A 4 g camera, 19 mm wide and 5 mm deep with a 12 mm lens, needs a seat on top of a small indoor quadcopter, looking 13 degrees up, with its lead leaving at the back and its base on tape of 17 x 4.6 x 0.5 mm. The seat rests on the thin lips of four ducts and is held by 1.6 mm cable ties at (±15, ±7.3) from the craft's centre; it also receives the two legs of an antenna guard, each 1.8 x 3 mm, 23.4 mm between centres, tilted with the camera, which enter 4 mm and catch by outward barbs of 0.5 mm that end 1.7 mm from the tips; over those 4 mm each leg's inner face tapers, by 0.9 mm at the tip, so that the end can rock inward. A knock puts 5 N on the guard 41 mm above the lips, indoors at 10 to 30 °C, and 100 seats are needed yearly.

The knock decides the base. 5 N × 41 mm over ties 14.6 mm apart is 14 N, or 7 N on each of two ties. I use a flat cross, 1.6 mm thick with arms 4.2 mm wide. The front arms reach about 6.3 mm past the body, so they see 44 N mm, or 25 MPa. PLA carries that along its layers, so I print the piece on its cross.

The pocket is 19.2 x 5.4 mm with walls 3 mm high and a 12.6 mm notch for the lens. A higher back rest stops short of one side and leaves 5.4 mm for the lead. A bed 0.3 mm deep locates the tape and leaves 0.2 mm of it proud.

The guard's sockets have 0.2 mm of play, so a leg pushed inward still catches by 0.3 mm in its window. Leg and barb are 2.3 mm wide and the socket 2 mm, so a leg goes in leant outward, on its taper, and comes out the same way. Their 0.9 mm walls are the weak spot and need a test.

The model, in build123d:

```python
"""Camera cradle. A flat cross that lies on the lips, with a tilted pocket for an all-in-one camera 19 mm wide."""

import math
from build123d import *

EAR_X, EAR_Y = 15, 7
SLOT_Y = 7.3
ARM_W = 4.2
PLATE_T = 1.6
PLATE_FRONT, PLATE_REAR = -4, 4.5
SLOT_L, SLOT_W = 2.1, 1.2  # for 1.6 mm cable ties
TILT = 13
CRADLE_Y, CRADLE_Z = -2.2, 3.3  # front edge of the cradle's floor
CRADLE_W, CRADLE_D, CRADLE_H = 21, 7.4, 3
CRADLE_WALL = 0.9
LENS_NOTCH = 12.6
BACK_TOP, BACK_FROM, BACK_TO = 6.4, -4.2, 9.6
BACK_T = 1.1
TAPE_L = 17
TAPE_W = 4.6
TAPE_SUNK, TAPE_PLAY = 0.3, 0.2
SOCKET_AT, SOCKET_W, SOCKET_DEPTH, SOCKET_WALL, SOCKET_PLAY = 6.7, 4.1, 4, 0.9, 0.1
BARB_H = 1.7
BARB_ROOM = 0.2
HOOP_W = 1.8
HOOP_ROOT_T = 3
HOOP_LEG_X = 11.7
PAD_CORNER_R = 0.5
TAPE_Y = (CRADLE_WALL + CRADLE_D - BACK_T) / 2
CRADLE_FLOOR = Plane(origin=(0, CRADLE_Y, CRADLE_Z)).rotated((-TILT, 0, 0))

hole_w, hole_d = HOOP_W + 2 * SOCKET_PLAY, HOOP_ROOT_T + 2 * SOCKET_PLAY
hole_x = HOOP_LEG_X - SOCKET_PLAY
socket_x = HOOP_LEG_X + HOOP_W / 2 + SOCKET_WALL - SOCKET_W / 2
with BuildPart() as cradle:
    with BuildSketch(CRADLE_FLOOR.offset(CRADLE_H)):
        Rectangle(CRADLE_W, CRADLE_D, align=(Align.CENTER, Align.MIN))
        with Locations((-socket_x, SOCKET_AT), (socket_x, SOCKET_AT)):
            Rectangle(SOCKET_W, hole_d + 2 * SOCKET_WALL)
    extrude(amount=-2 * (CRADLE_H + CRADLE_Z))
    split(bisect_by=Plane.XY, keep=Keep.TOP)

    # Cross with four ears
    with BuildSketch():
        for side in (-1, 1):
            SlotCenterPoint((0, 0), (EAR_X, side * EAR_Y), ARM_W)
        with Locations((0, (PLATE_FRONT + PLATE_REAR) / 2)):
            Rectangle(CRADLE_W - 2 * CRADLE_WALL, PLATE_REAR - PLATE_FRONT)
        with GridLocations(2 * EAR_X, 2 * SLOT_Y, 2, 2):
            Rectangle(SLOT_L, SLOT_W, mode=Mode.SUBTRACT)
    extrude(amount=PLATE_T)

    # Pocket, open behind, and the notch for the lens
    with BuildSketch(CRADLE_FLOOR):
        with Locations((0, CRADLE_WALL)):
            Rectangle(CRADLE_W - 2 * CRADLE_WALL, CRADLE_D, align=(Align.CENTER, Align.MIN))
        Rectangle(LENS_NOTCH, 2 * CRADLE_WALL)
    extrude(amount=CRADLE_H, mode=Mode.SUBTRACT)

    # A shallow bed for the camera's tape
    with BuildSketch(CRADLE_FLOOR):
        with Locations((0, TAPE_Y)):
            RectangleRounded(TAPE_L + 2 * TAPE_PLAY, TAPE_W + 2 * TAPE_PLAY, PAD_CORNER_R + TAPE_PLAY)
    extrude(amount=-TAPE_SUNK, mode=Mode.SUBTRACT)

    # Back rest, which leaves a gap for the camera's lead. Its rear face is upright, for a thick root
    root = CRADLE_FLOOR.from_local_coords((0, CRADLE_D - BACK_T, 0))
    top_y = root.Y + (BACK_TOP - root.Z) * math.tan(math.radians(TILT))
    with BuildSketch(Plane.YZ.offset(BACK_FROM)):
        Polygon((root.Y, 0), (top_y + BACK_T, 0), (top_y + BACK_T, BACK_TOP), (top_y, BACK_TOP), (root.Y, root.Z), align=None)
    extrude(amount=BACK_TO - BACK_FROM)

    # Sockets for the hoop's legs, too close for a barb to slip aside, and a window for each barb
    with BuildSketch(CRADLE_FLOOR.offset(CRADLE_H)):
        with Locations((-hole_x, SOCKET_AT), (hole_x, SOCKET_AT)):
            Rectangle(hole_w, hole_d)
    extrude(amount=-SOCKET_DEPTH, mode=Mode.SUBTRACT)
    with BuildSketch(CRADLE_FLOOR.offset(CRADLE_H - SOCKET_DEPTH)):
        with Locations((0, SOCKET_AT)), GridLocations(2 * hole_x + hole_w + SOCKET_WALL, 0, 2, 1):
            Rectangle(SOCKET_WALL, hole_d)
    extrude(amount=BARB_H + BARB_ROOM, mode=Mode.SUBTRACT)

result = cradle.part
```
